One side of a robot's upper arm turns on a reducer. The other side needs a stub axle that also lets the arm's wiring through.

Levels run outward from the seat in the arm's barrel.

- Seat: 113 mm recess, 8 deep to the barrel's end face, with a 90 mm H7 bore in its floor, 4 deep.
- Six M4 threads on a 100 mm circle in that floor.
- Ball bearing 80 × 100 × 10, from level 10 to 20. Its inner ring is pressed on from outside and must stop at 10.
- The fork beside the barrel begins at level 9.5 with a bore of 100.
- Radial load about 1 kN; the bearing takes no thrust.
- The tail of the joint's motor stands in the middle of the axle: 58 mm across up to level 6, then 44 mm up to level 22.
- The wires pass round this tail and coil as the arm swings ±120°. They need a bore of at least 70 mm, with no edge to chafe on.
- Fifty a year.

An 80 mm bearing and a 70 mm way for wires leave little for the axle's wall. I bore it to 74, which gives 3 mm under the bearing. The load is only 1 kN, so 7075-T6 is strong enough, and it turns from bar in one piece.

The flange is 112 mm across and 8 thick, so it fills the recess flush with the barrel's end. A 3 mm pilot in the 90 mm bore centres it. The six M4 heads are sunk 4.5 mm deep, so none of them stands up toward the fork.

A shoulder of 85 mm ends at level 10 and stops the inner ring. The journal is 0.01 mm over size for a light press. Inside, the bore opens in a cone from 74 to 83 mm toward the arm, where the motor is thicker, and the bore's outer edge is chamfered, so the moving wires meet no sharp corner.

The model, in build123d:

```python
"""J2 trunnion."""

import math
from collections import namedtuple
from build123d import *

View = namedtuple("View", "u v w")
TOP = View(Vector(1, 0, 0), Vector(0, 1, 0), Vector(0, 0, 1))


def polar(radius, angle, about=(0, 0)):
    return about[0] + radius * math.cos(math.radians(angle)), about[1] + radius * math.sin(math.radians(angle))


def bolt_circle(pcd, count, start=0, about=(0, 0)):
    return [polar(pcd / 2, start + 360 * k / count, about) for k in range(count)]


def disc(d, about=(0, 0)):
    return [(*about, d / 2)]


LEAD_IN = 0.5
BEARING_FIT, SMALL_BEARING_FIT = 0.01, 0.006  # interference of a ball bearing's inner ring (k5), and of one with a bore under 10
SLIP = 0.03  # play of pilots, off the shaft
PITCH = {2.5: 0.45, 3: 0.5, 4: 0.7, 5: 0.8, 6: 1, 8: 1.25, 10: 1.5, 12: 1.75, 20: 1.5}
TAP_DRILL = {2.5: 2.05, 3: 2.5, 4: 3.3, 5: 4.2, 6: 5, 8: 6.8, 10: 8.5, 12: 10.2, 20: 18.5}
CLEARANCE = {2.5: 2.9, 3: 3.4, 4: 4.5, 5: 5.5, 6: 6.6, 8: 9}
COUNTERBORE = {3: 6.5, 4: 8, 5: 9.5, 6: 11, 8: 14.5}
J2_BEARING = (80, 100, 10)
J2_BEARING_AT = -56
ARM_BARREL_HALF = 54
J2_TRUNNION, J2_TRUNNION_PILOT, J2_TRUNNION_SEAT, J2_TRUNNION_SCREWS = 112, 90, -46, bolt_circle(100, 6)


def spot(view, u, v, level):
    return view.u * u + view.v * v + view.w * level


def outline(view, circles, level, inset=0.0):
    """The closed wire round the circles, moved inward by the inset."""
    circles = [(u, v, r - inset) for u, v, r in circles]
    if len(circles) == 1:
        return Wire.make_circle(circles[0][2], Plane(spot(view, *circles[0][:2], level), x_dir=view.u * 0.6 + view.v * 0.8, z_dir=view.w))
    normals = [math.atan2(b[1] - a[1], b[0] - a[0]) - math.acos((a[2] - b[2]) / math.dist(a[:2], b[:2])) for a, b in zip(circles, circles[1:] + circles[:1])]
    on = lambda c, angle: spot(view, c[0] + c[2] * math.cos(angle), c[1] + c[2] * math.sin(angle), level)
    edges = []
    for k, c in enumerate(circles):
        start, end = normals[k - 1], normals[k]
        turn = (end - start) % math.tau if c[2] > 0 else -((start - end) % math.tau)
        edges += [Edge.make_three_point_arc(on(c, start), on(c, start + turn / 2), on(c, end)), Edge.make_line(on(c, end), on(circles[(k + 1) % len(circles)], end))]
    return Wire(edges)


def prism(view, circles, start, end, inset=0.0):
    return Solid.extrude(Face(outline(view, circles, start, inset)), view.w * (end - start))


def rods(view, spots, d, start, end):
    return [prism(view, disc(d, s), start, end) for s in spots]


Pocket = namedtuple("Pocket", "name view circles top floor island", defaults=[None])
Seat = namedtuple("Seat", "name view about d top floor lead_in", defaults=[LEAD_IN])  # bored H7, with a lead-in at its top
Holes = namedtuple("Holes", "name kind view spots d top floor")  # kind: drill, sink (flat bottom), ream, blind ream (right to the bottom) or tap
BackFace = namedtuple("BackFace", "name view d hole floor top")  # faced from behind, through the hole
SideFace = namedtuple("SideFace", "name view spots d floor top")  # faced from behind by a disc cutter that comes in from the side
Groove = namedtuple("Groove", "name view about radius wide angles top floor")  # an arc in which a stop runs; the middles of its round ends lie at these angles
Bevel = namedtuple("Bevel", "name view d top floor")  # a lead-in on the end of a round land


def groove_outline(cut, inset=0.0):
    r, (start, end) = cut.wide / 2 - inset, sorted(cut.angles)
    at = lambda angle, turn: spot(cut.view, *polar(r, angle + turn, polar(cut.radius, angle, cut.about)), cut.floor)
    sides = [[at(angle, turn) for angle in (start, (start + end) / 2, end)] for turn in (0, 180)]
    ends = [[at(angle, turn) for turn in (0, way, 180)] for angle, way in ((start, -90), (end, 90))]
    return Wire([Edge.make_three_point_arc(*points) for points in (sides[0], ends[1], sides[1][::-1], ends[0][::-1])])


def drilled(holes):
    """The drill that goes before a tap or reamer: its diameter and the level where its full diameter ends."""
    down = math.copysign(1, holes.floor - holes.top)
    if holes.kind == "tap":
        return TAP_DRILL[holes.d], holes.floor + down * 2 * PITCH[holes.d]
    return (round(holes.d - 0.2, 1), holes.floor + down) if holes.kind == "ream" else (holes.d, holes.floor)


def removed(cut):
    """The solids that a feature takes away."""
    up = math.copysign(1, cut.top - cut.floor)
    if isinstance(cut, Pocket):
        room = prism(cut.view, cut.circles, cut.top, cut.floor)
        return [room - prism(cut.view, cut.island, cut.top + up, cut.floor - up) if cut.island else room]
    if isinstance(cut, BackFace):
        return [prism(cut.view, disc(cut.d), cut.top, cut.floor)]
    if isinstance(cut, SideFace):
        return rods(cut.view, cut.spots, cut.d, cut.top, cut.floor)
    if isinstance(cut, Groove):
        return [Solid.extrude(Face(groove_outline(cut)), cut.view.w * (cut.top - cut.floor))]
    r = cut.d / 2
    if isinstance(cut, Bevel):
        corners = [(r - abs(cut.top - cut.floor) - 0.2, cut.top + up * 0.2), (r + 0.2, cut.top + up * 0.2), (r + 0.2, cut.floor - up * 0.2)]
        return [Solid.revolve(Face(Wire.make_polygon([spot(cut.view, *polar(r, 53), h) for r, h in corners])), 360, Axis((0, 0, 0), cut.view.w))]
    if isinstance(cut, Seat):
        spots, steps = [cut.about], [(r + cut.lead_in, cut.top), (r, cut.top - up * cut.lead_in), (r, cut.floor), (0, cut.floor)]
    elif cut.kind == "sink":
        spots, steps = cut.spots, [(r, cut.top), (r, cut.floor), (0, cut.floor)]
    else:
        d, end = drilled(cut)
        spots, steps = cut.spots, [(r, cut.top), (r, cut.floor), (d / 2, cut.floor), (d / 2, end), (0, end - up * d / 2 * math.tan(math.radians(20)))]
    sections = [(s, Face(Wire.make_polygon([spot(cut.view, *polar(r, 53, s), h) for r, h in dict.fromkeys([(0, cut.top), *steps])]))) for s in spots]
    return [Solid.revolve(section, 360, Axis(spot(cut.view, *s, 0), cut.view.w)) for s, section in sections]


def machine(cuts):
    """Cuts the features out of the part that is being built."""
    for cut in cuts:
        add(removed(cut), mode=Mode.SUBTRACT, clean=False)


def turned(section):
    """A half section (diameter, z) for revolve; a third number chamfers that corner."""
    corners, points = [Vector(c[0] / 2, 0, c[1]) for c in section], []
    for k, (c, p) in enumerate(zip(section, corners)):
        points += [p + (q - p).normalized() * c[2] for q in (corners[k - 1], corners[(k + 1) % len(corners)])] if len(c) > 2 else [p]
    return Face(Wire.make_polygon(points))


def journal(bearing):
    return bearing[0] + (BEARING_FIT if bearing[0] >= 10 else SMALL_BEARING_FIT)


J2_TRUNNION_THICK, J2_TRUNNION_NECK = ARM_BARREL_HALF + J2_TRUNNION_SEAT, J2_TRUNNION_SEAT - J2_BEARING_AT
J2_TRUNNION_SECTION = [(74, 10), (83, 5), (83, -3, 1), (J2_TRUNNION_PILOT - 2 * SLIP, -3, LEAD_IN), (J2_TRUNNION_PILOT - 2 * SLIP, 0), (J2_TRUNNION, 0, LEAD_IN), (J2_TRUNNION, J2_TRUNNION_THICK, LEAD_IN),
                       (J2_BEARING[0] + 5, J2_TRUNNION_THICK), (J2_BEARING[0] + 5, J2_TRUNNION_NECK),
                       (journal(J2_BEARING), J2_TRUNNION_NECK), (journal(J2_BEARING), J2_TRUNNION_NECK + J2_BEARING[2], LEAD_IN), (74, J2_TRUNNION_NECK + J2_BEARING[2], 1.5)]
J2_TRUNNION_CUTS = [Holes("screw seats", "sink", TOP, J2_TRUNNION_SCREWS, COUNTERBORE[4], J2_TRUNNION_THICK, 3.5), Holes("screw holes", "drill", TOP, J2_TRUNNION_SCREWS, CLEARANCE[4], 3.5, -0.5)]
section = J2_TRUNNION_SECTION
cuts = J2_TRUNNION_CUTS

with BuildPart() as piece:
    revolve(turned(section), axis=Axis.Z)
    machine(cuts)

result = piece.part
```
